Liquid is drawn from a square bottle through this tube, and no more than 8 mL may stay behind. Its upper end goes on a barb with a 4.15 mm crest and a 2.2 mm hole, 10 mm long, which points down 7 mm off the bottle's axis from a root 1.8 mm below the rim. The inside floor lies 101.5 mm below the rim and rises by 1.5 mm within 16 mm of the axis. The inner walls stand 25.7 mm from the axis, meet in corners of 10.5 mm radius and run into the floor with a radius of 5.5 mm. Suction reaches 0.3 bar and must not close the inlet against the floor. The tube touches the sterile product, is irradiated once and cannot be reached after assembly. The maker stocks soft tubing on coils and needs 20,000 tubes a year.

The lowest liquid stands round the raised middle of the floor, so a straight tube would stop in the wrong place. I cut 102.4 mm from a coil of 3.2 × 6.4 mm TPE tubing and use the curve that the coil leaves. After 10 mm of straight on the barb it bends 18.5° and runs on for 73 mm. The tip ends 21 mm off the axis, clear of the raised middle, with its lowest edge 0.4 mm above the floor.

That is the drawn shape; a real coil curves the tube evenly. A coil 340 mm across inside ends it 19 mm off the axis and just clear of the floor. A tighter coil lifts the tip, and under about 310 mm more than 8 mL would stay behind, so the tubing must come on coils of at least 340 mm. A flatter curve only rests the tip on the floor.

A tip that close could suck shut. A half-round notch 2.4 mm wide is punched across it and opens both sides. The two openings total 4.5 mm², more than the 3.8 mm² of the barb's hole, so they do not throttle the flow. Air enters once the level falls to the notch's top, which leaves about 5 mL as drawn and 6 mL with the even curve of a 340 mm coil.

The 3.2 mm bore stretches 30% over the crest and holds without a tie.

The part in build123d (millimetres):

```python
"""Dip tube. z = 0 is its upper end, at the barb's root; z runs down into the bottle, whose axis lies at x = 7."""

from build123d import *

TUBE_OD = 6.4
TUBE_WALL = 1.6
BARB_L = 10
DIP = [(BARB_L, -32, 18.5, 60), (73, 0, 0, 0)]
DIP_NOTCH = 2.4  # across the tip, so that it can't suck shut on the floor


def on(place, *points):
    return [(place * Pos(*p)).position for p in points]


def route(rows):
    """The centre line of a tube that starts along Z, and the places of its rows and of its end."""
    at, edges, places = Location(), [], []
    for length, turn, angle, radius in rows:
        places.append(at)
        edges.append(Edge.make_line(*on(at, (0, 0, 0), (0, 0, length))))
        at = at * Pos(Z=length) * Rot(Z=turn)
        if angle:
            arc = [at * Pos(X=radius) * Rot(Y=a) * Pos(X=-radius) for a in (0, angle / 2, angle)]
            edges.append(Edge.make_three_point_arc(*(p.position for p in arc)))
            at = arc[-1]
    return Wire(edges), places + [at]


def hose(rows):
    with BuildPart() as tube:
        with BuildSketch():
            Circle(TUBE_OD / 2)
            Circle(TUBE_OD / 2 - TUBE_WALL, mode=Mode.SUBTRACT)
        sweep(path=route(rows)[0])
    return tube.part


with BuildPart() as tube:
    add(hose(DIP))
    with Locations(route(DIP)[1][-1] * Rot(X=90)):
        Cylinder(DIP_NOTCH / 2, 2 * TUBE_OD, mode=Mode.SUBTRACT)

result = tube.part
```
